The drive of a robot's floor track needs a guard against falling sheets and scale, and against people on one side. Datum: the gearbox's output axis, at the carriage's top face; x along the track, people on the −y side.

The gearbox fills x −85 to 71, y ±71, up to 307 mm. A 130 mm square motor lies on from it to x = −350, its axis 241 mm up; it runs hot and its plugs point down. The carriage ends at x = −220, so the motor hangs over. Its cables come in from −y near the carriage's top, between x = −215 and −265. The gearbox's mounting plate reaches y = −79 and must lift out once the guard is off. The next plate on the carriage begins at x = 150. The +y side faces the press and may stay open. You may tap the carriage. Oil mist, constant starts and stops. 300 a year.

Only the top and the −y side need closing, so one folded sheet does it: foot, wall, roof and a 45 mm lip on the open side that stiffens the roof. It is 3.04 mm S235, laser-cut, bent and painted, 520 mm long, and reaches 70 mm past the motor.

The wall stands at y = −84, which leaves 3.5 mm to the gearbox's plate. The foot therefore turns outward, away from it, and takes three M6 screws at y = −111. The roof's underside is at 313 mm, 6 mm over the gearbox.

Beyond x = −205 the foot and the lowest part of the wall are cut away, level at 128 mm up. That keeps the foot on the carriage and lets the cables in under the motor. Eight upright slots, 120 × 6 mm at 25 mm pitch, let warm air out through the wall.

Slots and edge are set to keep hands off the hot motor, 17.5 mm behind the wall. Three slots of 16 mm would be as open in all, but a finger passes them and reaches the motor; through 6 mm a fingertip gets no further than 10 mm (ISO 13857). An edge slanting up to 270 mm at the free end would give the cables more room, but at the motor's end it would stand at 223 mm, 47 mm above the motor's underside at 176 mm. The level edge stays 48 mm below that underside, and still well above the cables. A hot-surface sign on the wall warns whoever reaches in from below.

CAD program (FreeCAD, mm):

```python
"""Motor guard, drawn in the track's coordinates: the brief's datum lies at (-540, 289, 257.05)."""

import FreeCAD as App
import Part
from FreeCAD import Vector
import math


def row_of(count, pitch, middle=0):
    return [middle + (k - (count - 1) / 2) * pitch for k in range(count)]


def grid(xs, ys):
    return [(x, y) for x in xs for y in ys]


SHEET = 3.04
SLEEPER_T = 19.05
BEAM = 120
PAD_T = 20
GUIDE_HEIGHT = 70
RAIL_Z = SLEEPER_T + BEAM + PAD_T
CARRIAGE_T = 28
CARRIAGE_Z = RAIL_Z + GUIDE_HEIGHT + CARRIAGE_T
GUARD_BOLTS = grid(row_of(3, 120, -595), [178])


class Folded:
    def __init__(self, t, radius, line, x0, x1):
        self.t = t
        self.radius = radius
        self.line = line  # the corners (y, z) of the sheet's middle
        self.x0 = x0
        self.x1 = x1


def folded_side(sheet, side):
    """One side of the section, 1 for left and -1 for right of the line; the folds are square.

    Returns its edges, its first point and its last point."""
    points = [Vector(sheet.x0, y, z) for y, z in sheet.line]
    ways = [(b - a).normalize() for a, b in zip(points, points[1:])]
    offsets = [Vector(1, 0, 0).cross(way) * (side * sheet.t / 2) for way in ways]
    first = start = points[0] + offsets[0]
    edges = []
    for k in range(1, len(ways)):
        before, after = ways[k - 1], ways[k]
        corner = points[k] + offsets[k - 1] + offsets[k]
        inside = offsets[k - 1].dot(after) > 0
        r = sheet.radius if inside else sheet.radius + sheet.t
        a = corner - before * r
        b = corner + after * r
        middle = a + after * r + (before - after) * (r * math.sqrt(0.5))
        edges.append(Part.LineSegment(start, a).toShape())
        edges.append(Part.Arc(a, middle, b).toShape())
        start = b
    last = points[-1] + offsets[-1]
    edges.append(Part.LineSegment(start, last).toShape())
    return edges, first, last


def folded_section(sheet):
    left, left_first, left_last = folded_side(sheet, 1)
    right, right_first, right_last = folded_side(sheet, -1)
    ends = [Part.LineSegment(left_first, right_first).toShape(),
            Part.LineSegment(left_last, right_last).toShape()]
    return Part.Face(Part.Wire(Part.sortEdges(left + right + ends)[0]))


def folded_piece(sheet, holes=()):
    """Sheet folded along X; holes are (z, points, d)."""
    piece = folded_section(sheet).extrude(Vector(sheet.x1 - sheet.x0, 0, 0))
    for z, points, d in holes:
        for x, y in points:
            piece = piece.cut(Part.makeCylinder(d / 2, 3 * sheet.t, Vector(x, y, z - 1.5 * sheet.t)))
    return piece


def upright_slot(x, y, z, length, width):
    """Face of a slot along Z, in the side view's plane at y."""
    r = width / 2
    h = length / 2 - r
    a, b = Vector(x - r, y, z - h), Vector(x + r, y, z - h)
    c, d = Vector(x + r, y, z + h), Vector(x - r, y, z + h)
    return Part.Face(Part.Wire([
        Part.Arc(a, Vector(x, y, z - h - r), b).toShape(),
        Part.LineSegment(b, c).toShape(),
        Part.Arc(c, Vector(x, y, z + h + r), d).toShape(),
        Part.LineSegment(d, a).toShape(),
    ]))


GUARD_Y, GUARD_TOP = 205, 572
MOTOR_GUARD = Folded(SHEET, 4, [(160, CARRIAGE_Z + SHEET / 2), (GUARD_Y, CARRIAGE_Z + SHEET / 2), (GUARD_Y, GUARD_TOP),
                                (375, GUARD_TOP), (375, GUARD_TOP - 45)], -960, -440)

guard = folded_piece(MOTOR_GUARD, [(CARRIAGE_Z, GUARD_BOLTS, 7)])
cut_y = GUARD_Y + SHEET
openings = [Part.Face(Part.makePolygon([Vector(x, cut_y, z) for x, z in [
    (-961, 385), (-961, 240), (-745, 240), (-745, 385), (-961, 385)]]))]  # level: the motor's underside is at 433
for x, z in grid(row_of(8, 25, -595), [465]):
    openings.append(upright_slot(x, cut_y, z, 120, 6))  # too narrow for a finger to reach the motor
for opening in openings:
    guard = guard.cut(opening.extrude(Vector(0, -60, 0)))

result = guard.removeSplitter()
Part.show(result)
```
